A thin ceramic disc lies loose in a recess and must not lift or turn when the valve is handled. Design the fixing that keeps it there, at three places round the rim.

Heights are from the ledge under the disc. The disc is 31.8 mm across and 0.4 mm thick. The ledge runs from 30 mm diameter out to the recess wall at 32.2 mm, and the recess is 1.4 mm deep. Three evenly spaced slots, 3.4 mm wide, cut through the ledge and the wall to let gas past the disc, and must stay open. A flat metal spring lies across its top. The outer 1.5 mm of the disc's face is insulated; inside that it carries 100 V.

In use the disc's centre domes by 0.06 mm and the rim tilts with it, so the fixing mustn't clamp the rim. Surroundings: dry nitrogen, argon, helium, hydrogen or oxygen at up to 3.45 bar, 10 to 60 °C. We need 900 a year.

A rigid glue would clamp the rim and cut the disc's travel. Silicone, dispensed from above and cured in place, sticks to ring and ceramic and gives as the rim tilts.

Each dab fills the 0.2 mm gap beside the disc and laps over its rim as far as 30 mm diameter. That is 0.9 mm of overlap, inside the 1.5 mm insulated band, so it stays off the live face. It is 1.2 mm high, leaving 0.8 mm of silicone above the disc and 0.2 mm free below the spring.

The dab covers 12° of the rim, about 3 mm. Each is centred 30° round from a slot, where ledge and wall are whole. The rest of the edge stays free to move.

CAD program (FreeCAD, mm):

```python
"""Mastic dab. Silicone over the disc's insulated rim: the recess centres the disc, and this keeps it there"""

import FreeCAD as App
import Part
from FreeCAD import Vector

LEDGE_D = 30
RECESS_D = 32.2
DISC_D = 31.8
DISC_T = 0.4
DAB_H, DAB_ARC = 1.2, 12

profile = Part.makePolygon([
    Vector(LEDGE_D / 2, 0, DISC_T),
    Vector(DISC_D / 2, 0, DISC_T),
    Vector(DISC_D / 2, 0, 0),
    Vector(RECESS_D / 2, 0, 0),
    Vector(RECESS_D / 2, 0, DAB_H),
    Vector(LEDGE_D / 2, 0, DAB_H),
    Vector(LEDGE_D / 2, 0, DISC_T),
])
dab = Part.Face(profile).revolve(Vector(0, 0, 0), Vector(0, 0, 1), DAB_ARC)

result = dab
Part.show(result)
```
